- 600 a year of the drip cup under a lantern's false candle: ornament, but part of a clamped stack.
- Datum: the flat top of the shoulder it stands on, a ring 15.5 mm outside and 10.1 mm inside.
- A pipe threaded 1/8 IPS, 10.08 mm over the thread, passes up through its centre.
- On top lies a brass ring, 28.5 mm across with a flat underside, that carries a candle tube 25.4 mm across. The joint under the brass should be hidden from the side.
- A lamp holder screwed down from above clamps the stack. It also takes a 20 N sideways push, about 81 mm above the datum.
- Room: 60 mm across, 15 mm high.
- Black; damp outdoor air; lamp heat.

The stack is clamped through this piece, so it has to be solid round the pipe; a thin spun cup could give under the holder and let the candle lean. I turn it from free-cutting steel bar.

The bore is 10.4 mm, which slides over the 10.08 mm thread and keeps the cup centred within 0.16 mm. The underside is flat for the shoulder.

The top is dished 1 mm deep, with a flat floor 30 mm across. The 28.5 mm brass ring drops in with 0.75 mm a side, and the rim hides the joint beneath it.

Outside, a bead 31 mm across and 4.5 mm high carries a bowl that opens to a rim of 39 mm, wider than the candle as a drip cup should be. The whole is 9.5 mm high. The crease above the bead and the rim's lower edge have 0.5 mm radii, which suit a round tool and hold powder coat better than sharp edges.

CAD program (OpenSCAD, mm):

```openscad
// Cup.

$fn = 96;

// radii of the crease above the bead and of the rim's lower edge
COVE_R = 0.5;
EDGE_R = 0.5;
IPS_CLEAR = 10.4;
CUP_D = 39;
CUP_H = 9.5;
CUP_RIM = 1.6;
CUP_WAIST = 27.5;
CUP_R = 14;
CUP_BEAD_D = 31;
CUP_BEAD_H = 4.5;
DISH_D = 36;
DISH_FLOOR_D = 30;
DISH_DEEP = 1;

rim = CUP_D / 2;
waist = CUP_WAIST / 2;
floor_z = CUP_H - DISH_DEEP;

// where circles about a and b cross, on the right of the way from a to b
function crossing(a, ra, b, rb) =
    let (
        d = norm(b - a),
        u = (b - a) / d,
        x = (d * d + ra * ra - rb * rb) / (2 * d),
        h = sqrt(ra * ra - x * x)
    )
    a + x * u + h * [u.y, -u.x];

// direction from a to b, in degrees
function heading(a, b) = atan2(b.y - a.y, b.x - a.x);

function arc(c, r, from, to) =
    let (n = ceil(abs(to - from) * $fn / 360))
    [for (i = [0 : n])
        let (a = from + (to - from) * i / n)
        c + r * [cos(a), sin(a)]];

// bead and flank arcs
bead_out = CUP_BEAD_D / 2 - waist;
bead_r = (pow(CUP_BEAD_H / 2, 2) + pow(bead_out, 2)) / (2 * bead_out);
bead_c = [CUP_BEAD_D / 2 - bead_r, CUP_BEAD_H / 2];
flank_c = crossing([rim, CUP_H - CUP_RIM], CUP_R, [waist, CUP_BEAD_H], CUP_R);

// fillets tangent to their neighbours
cove_c = crossing(bead_c, bead_r + COVE_R, flank_c, CUP_R + COVE_R);
edge_x = rim - EDGE_R;
edge_c = [edge_x,
          flank_c.y - sqrt(pow(CUP_R - EDGE_R, 2) - pow(edge_x - flank_c.x, 2))];

module half() {
    polygon(concat(
        arc(bead_c, bead_r, heading(bead_c, [waist, 0]), heading(bead_c, cove_c)),
        arc(cove_c, COVE_R, heading(cove_c, bead_c) + 360, heading(cove_c, flank_c)),
        arc(flank_c, CUP_R, heading(flank_c, cove_c), heading(flank_c, edge_c)),
        arc(edge_c, EDGE_R, heading(flank_c, edge_c), 0),
        [
            [rim, CUP_H],
            [DISH_D / 2, CUP_H],
            [DISH_FLOOR_D / 2, floor_z],
            [IPS_CLEAR / 2, floor_z],
            [IPS_CLEAR / 2, 0]
        ]
    ));
}

module cup() {
    rotate_extrude() half();
}

cup();
```
